- Drives the tilt wheel of a camera head and must hold it when the motor is off.
- Datum: the point nearest the wheel's axis; y runs along the worm, motor at minus.
- Wheel: phosphor bronze, 50 right-handed teeth, module 0.7, 20° pressure angle, tip radius 18.2 mm, axis 22 mm away and square to this one.
- Bearings: two 5 × 11 × 5 mm, inner faces at y = ±10 mm, inner rings 6.9 mm outside. A plug bears on the rear outer ring at y = 15 mm.
- Goes in from the rear through an 11 mm bore.
- Gearmotor: tang 2 mm thick, tip at y = −14.3 mm; it may sit slightly off line.
- Load: 86 N along the axis, about 80 N mm of torque, 25 rpm, greased.
- Backlash share: 0.05 mm.
- 20,000 a year.

To hold without power the worm needs a small lead angle, so it has one start. The centres leave 22 − 17.5 = 4.5 mm of pitch radius, and atan(0.7/9) = 4.4°, below the friction angle of about 7° at 0.12.

The thread's tip is 10.4 mm across, so it passes the 11 mm bore. It is 14 mm long, because the wheel's tip circle reaches into it over 2 × √(18.2² − 16.8²) = 14 mm.

It is turned from free-cutting steel, then case-hardened so that the bronze wheel wears in to it. The 4.99 mm journals are ground. Necks of 6.4 mm touch only the inner rings. The rear journal ends at 14.8 mm, clear of the plug.

A slot 2.2 mm wide and 2.8 mm deep takes the tang with 0.2 mm of play, so the motor passes torque and doesn't push the worm sideways.

The model, in build123d:

```python
"""Tilt worm, with its origin at the brief's datum; z here is the brief's y, so the motor is at minus z."""

import math
from build123d import *

TILT_MODULE = 0.7
PRESSURE_ANGLE = 20
WORM_BACKLASH = 0.05
WORM_PITCH_D, WORM_HALF_L, WORM_NECK_D, WORM_SHOULDER, WORM_TAIL, WORM_END = 9, 7, 6.4, 10, -16.8, 14.8
WORM_JOURNAL_D = 5
WORM_JOURNAL_PLAY = 0.01
TANG_T, TANG_PLAY, TANG_SLOT_DEPTH = 2, 0.2, 2.8  # the motor's tang floats in a slot of the worm and passes torque only
ON_FLOOR = (Align.CENTER, Align.CENTER, Align.MIN)


def tan(degrees):
    return math.tan(math.radians(degrees))


def turned(*outline):
    """The solid of revolution about z of an outline of (radius, z)."""
    with BuildPart() as round_part:
        with BuildSketch(Plane.XZ):
            Polygon(*outline, align=None)
        revolve(axis=Axis.Z)
    return round_part.part


def worm_groove(module, radius):
    """Half the width of a worm's groove at a radius."""
    return math.pi * module / 4 + WORM_BACKLASH / 2 + (radius - WORM_PITCH_D / 2) * tan(PRESSURE_ANGLE)


module = TILT_MODULE

lead, tip, root = math.pi * module, WORM_PITCH_D / 2 + module, WORM_PITCH_D / 2 - 1.25 * module
with BuildPart() as turn:
    with BuildLine() as path:
        Helix(lead, lead, WORM_PITCH_D / 2)
    with BuildSketch(Plane.XZ):
        Polygon(*[(r, side * worm_groove(module, r)) for r, side in ((root, -1), (tip + 0.2, -1), (tip + 0.2, 1), (root, 1))], align=None)
    sweep(path=path.line, is_frenet=True)
journal, neck = (WORM_JOURNAL_D - WORM_JOURNAL_PLAY) / 2, WORM_NECK_D / 2
with BuildPart() as part:
    add(turned((0, WORM_TAIL), (journal - 0.3, WORM_TAIL), (journal, WORM_TAIL + 0.3), (journal, -WORM_SHOULDER), (neck, -WORM_SHOULDER), (neck, -WORM_HALF_L),
               (tip - 0.8, -WORM_HALF_L), (tip, 0.8 - WORM_HALF_L), (tip, WORM_HALF_L), (neck, WORM_HALF_L), (neck, WORM_SHOULDER), (journal, WORM_SHOULDER),
               (journal, WORM_END - 0.3), (journal - 0.3, WORM_END), (0, WORM_END)))
    for k in range(math.floor(-WORM_HALF_L / lead - 0.5), math.ceil(WORM_HALF_L / lead + 0.5)):
        with Locations((0, 0, k * lead)):
            add(turn.part, mode=Mode.SUBTRACT)
    with Locations((0, 0, WORM_TAIL)):
        Box(WORM_PITCH_D, TANG_T + TANG_PLAY, TANG_SLOT_DEPTH, align=ON_FLOOR, mode=Mode.SUBTRACT)

result = part.part
```
